- The hollow azimuth shaft of a telescope mount. Datum: top face of its bearing, z up.
- Bearing inner ring: bore Ø230, 38 mm high, twelve M8 threads on Ø254 from 15°.
- Fork at +95: Ø180 socket, three M12 bolts on Ø260 from 30°, Ø6 pin at 90°.
- Cable plate on the spigot's end, +103: Ø178, four M3 on Ø170, 12° either side of 90° and 270°.
- Motor rotor, top face at -55: outside Ø227.4, bore Ø190, six M5 on Ø205 from 0°.
- Brake carrier, end face at -130: Ø190 socket 6 deep, eight M6 on Ø175 from 22.5°, Ø6 pin at 0°.
- Fixed rings round it: Ø284 bore from +5, Ø281.2 from +36 to +63, with a Ø286 lip on top. Keep dew out here without rubbing.
- Three cables with plugs up to Ø26 hang inside and twist ±200°.
- Torque 370 N m, tilt 400 N m. Four a year.

Fork, bearing, rotor and brake must all run true to one axis, so one turned piece carries every seat. Each has 0.12 mm of play on diameter: Ø189.88, Ø229.88 and a Ø179.88 spigot, 8 mm high. The steps shrink downward, so the sleeve drops through the bearing with its rotor already on.

The bore is Ø160 to give the cables room to twist. The thinnest wall under torque, 15 mm at the lower end, sees only 0.6 MPa in shear from 370 N m. Its width is needed for the M6 threads.

At the fixed rings the waist is Ø280. That leaves a 0.6 mm gap in the Ø281.2 ring, with three grooves for grease. Above it a Ø292 shoulder roofs the lip by 3 mm all round, 1 mm above it, so drips fall outside.

The bearing screws sink 45 mm from the top, which lets M8 x 70 reach 20 mm into the ring. The 6061 is anodised.

CAD program (CadQuery, mm):

```python
"""Drive sleeve. z = 0 is its lower end, 130 below the top face of the bearing."""

import math
import cadquery as cq

PITCH = {3: 0.5, 4: 0.7, 5: 0.8, 6: 1, 8: 1.25, 10: 1.5, 12: 1.75, 20: 2.5}
CORE = {3: 2.5, 4: 3.3, 5: 4.2, 6: 5, 8: 6.8, 10: 8.5, 12: 10.2}
CLEAR = {3: 3.4, 4: 4.5, 5: 5.5, 6: 6.6, 8: 9, 10: 11, 12: 13.5}
SINK = {3: 6.5, 4: 8, 5: 9.5, 6: 11, 8: 14, 12: 20}
RUN_OUT = 3  # pitches of drilled hole under a blind thread
PILOT_FIT = 0.12
LEAD_IN, EDGE = 1, 0.5
GROOVE_W = 2
GROOVE_DEPTH = 1.5
PIN_D, PIN_L = 6, 16  # clocking pins, with which each flange fits one way only
PIN_PRESS = PIN_D - 0.03
PIN_DEPTH = PIN_L / 2 + 2
PLATE_T = 28
PEDESTAL_H = 404
TOP_T = 36
TOP_Z = PLATE_T + PEDESTAL_H
STATOR_L = 48
ROTOR_BORE = 190
ROTOR_L = 44
ROTOR_PCD = 205
ROTOR_SET_BACK = (STATOR_L - ROTOR_L) / 2
SCALE_H = 24
SCALE_SEAT = 2
NECK_D, NECK_T, WAIST_D = 296, 26, 280
DAM_H = 3
ROOF_D = 292
ROOF_GAP = 1
FORK_Z = 525
HOUSING_H = 61
HOUSING_SEAT = 3
HOUSING_FLOOR = 18
HOUSING_Z = TOP_Z + HOUSING_SEAT - HOUSING_H
STATOR_SEAT = 3
SLEW_BORE = 230
SLEW_H = 38
SLEW_IN_PCD = 254
SLEW_Z = HOUSING_Z + HOUSING_FLOOR
SLEEVE_Z, SLEEVE_BORE, SLEEVE_PCD, SLEEVE_SINK = 300, 160, 175, 45
SPIGOT_D, SPIGOT_H = 180, 8
SLEEVE_H = FORK_Z - SLEEVE_Z
SCALE_Z = TOP_Z + TOP_T - SCALE_SEAT
ROOF_AT = SCALE_Z + SCALE_H + DAM_H + ROOF_GAP - SLEEVE_Z
SLEEVE_GROOVES = [SCALE_Z - SLEEVE_Z + z for z in (6, 13, 20)]
SLEEVE_SEAT = SLEW_Z + SLEW_H - SLEEVE_Z
ROTOR_SEAT = HOUSING_Z + STATOR_SEAT - ROTOR_SET_BACK - SLEEVE_Z
GLAND_PLATE_HALF = 12
BOLT_PCD = 260
BOLT_FIRST = 30
FORK_THREAD = 32
ROTOR_THREAD = 13
DISC_THREAD = 16
BOARD_THREAD = 8


def polar(r, angle):
    return r * math.cos(math.radians(angle)), r * math.sin(math.radians(angle))


def on_circle(d, count, first=0):
    return [polar(d / 2, first + k * 360 / count) for k in range(count)]


def over(points, z):
    """Mouths of holes, and seats of screws, on a face that looks up."""
    return cq.Workplane("XY", origin=(0, 0, z)).pushPoints(points)


def under(points, z):
    """The same on a face that looks down."""
    plane = cq.Plane(origin=(0, 0, z), xDir=(1, 0, 0), normal=(0, 0, -1))
    return cq.Workplane(plane).pushPoints([(x, -y) for x, y in points])


def drilled(body, mouths, d, depth):
    return body.cut(mouths.circle(d / 2).extrude(-depth, combine=False))


def tapped(body, mouths, size, depth):
    body = drilled(body, mouths, size, depth)
    return drilled(body, mouths, CORE[size], depth + RUN_OUT * PITCH[size])


def counterbored(body, mouths, size, sink, depth):
    body = drilled(body, mouths, CLEAR[size], depth)
    return drilled(body, mouths, SINK[size], sink)


def grooved(body, d, heights):
    """The grease grooves of a labyrinth seal."""
    for z in heights:
        ring = (
            cq.Workplane("XY", origin=(0, 0, z - GROOVE_W / 2))
            .circle(d / 2 + 1)
            .circle(d / 2 - GROOVE_DEPTH)
            .extrude(GROOVE_W)
        )
        body = body.cut(ring)
    return body


def chamfered(profile):
    """A profile of (diameter, height[, chamfer]) corners as (radius, height) points."""
    corners, points = [cq.Vector(p[0] / 2, p[1], 0) for p in profile], []
    for k, corner in enumerate(corners):
        if len(profile[k]) == 2:
            points.append(corner)
        else:
            points += [corner + (other - corner).normalized() * profile[k][2] for other in (corners[k - 1], corners[(k + 1) % len(corners)])]
    return [(p.x, p.y) for p in points]


SLEW_IN_SCREWS = on_circle(SLEW_IN_PCD, 12, 15)
ROTOR_SCREWS = on_circle(ROTOR_PCD, 6)
DISC_SCREWS = on_circle(SLEEVE_PCD, 8, 22.5)
GLAND_PLATE_SCREWS = [polar((SLEEVE_BORE + SPIGOT_D) / 4, a + side * GLAND_PLATE_HALF) for a in (90, 270) for side in (-1, 1)]
FORK_BOLTS = on_circle(BOLT_PCD, 3, BOLT_FIRST)
FORK_PIN = [(0, BOLT_PCD / 2)]
DISC_PIN = [(SLEEVE_PCD / 2, 0)]
SLEEVE_PROFILE = [(SLEEVE_BORE, 0, LEAD_IN), (ROTOR_BORE - PILOT_FIT, 0, LEAD_IN), (ROTOR_BORE - PILOT_FIT, ROTOR_SEAT),
                  (SLEW_BORE - PILOT_FIT, ROTOR_SEAT, LEAD_IN), (SLEW_BORE - PILOT_FIT, SLEEVE_SEAT),
                  (WAIST_D, SLEEVE_SEAT, LEAD_IN), (WAIST_D, ROOF_AT), (ROOF_D, ROOF_AT, EDGE), (ROOF_D, SLEEVE_H - NECK_T), (NECK_D, SLEEVE_H - NECK_T, LEAD_IN),
                  (NECK_D, SLEEVE_H, EDGE), (SPIGOT_D - PILOT_FIT, SLEEVE_H),
                  (SPIGOT_D - PILOT_FIT, SLEEVE_H + SPIGOT_H, LEAD_IN), (SLEEVE_BORE, SLEEVE_H + SPIGOT_H, LEAD_IN)]

sleeve = cq.Workplane("XZ").polyline(chamfered(SLEEVE_PROFILE)).close().revolve(360, (0, 0, 0), (0, 1, 0))
sleeve = grooved(sleeve, WAIST_D, SLEEVE_GROOVES)
sleeve = drilled(sleeve, over(FORK_PIN, SLEEVE_H), PIN_PRESS, PIN_DEPTH)
sleeve = drilled(sleeve, under(DISC_PIN, 0), PIN_PRESS, PIN_DEPTH)
sleeve = counterbored(sleeve, over(SLEW_IN_SCREWS, SLEEVE_H), 8, SLEEVE_SINK, SLEEVE_H - SLEEVE_SEAT)
sleeve = tapped(sleeve, over(FORK_BOLTS, SLEEVE_H), 12, FORK_THREAD)
sleeve = tapped(sleeve, under(ROTOR_SCREWS, ROTOR_SEAT), 5, ROTOR_THREAD)
sleeve = tapped(sleeve, under(DISC_SCREWS, 0), 6, DISC_THREAD)
sleeve = tapped(sleeve, over(GLAND_PLATE_SCREWS, SLEEVE_H + SPIGOT_H), 3, BOARD_THREAD)

result = sleeve
```
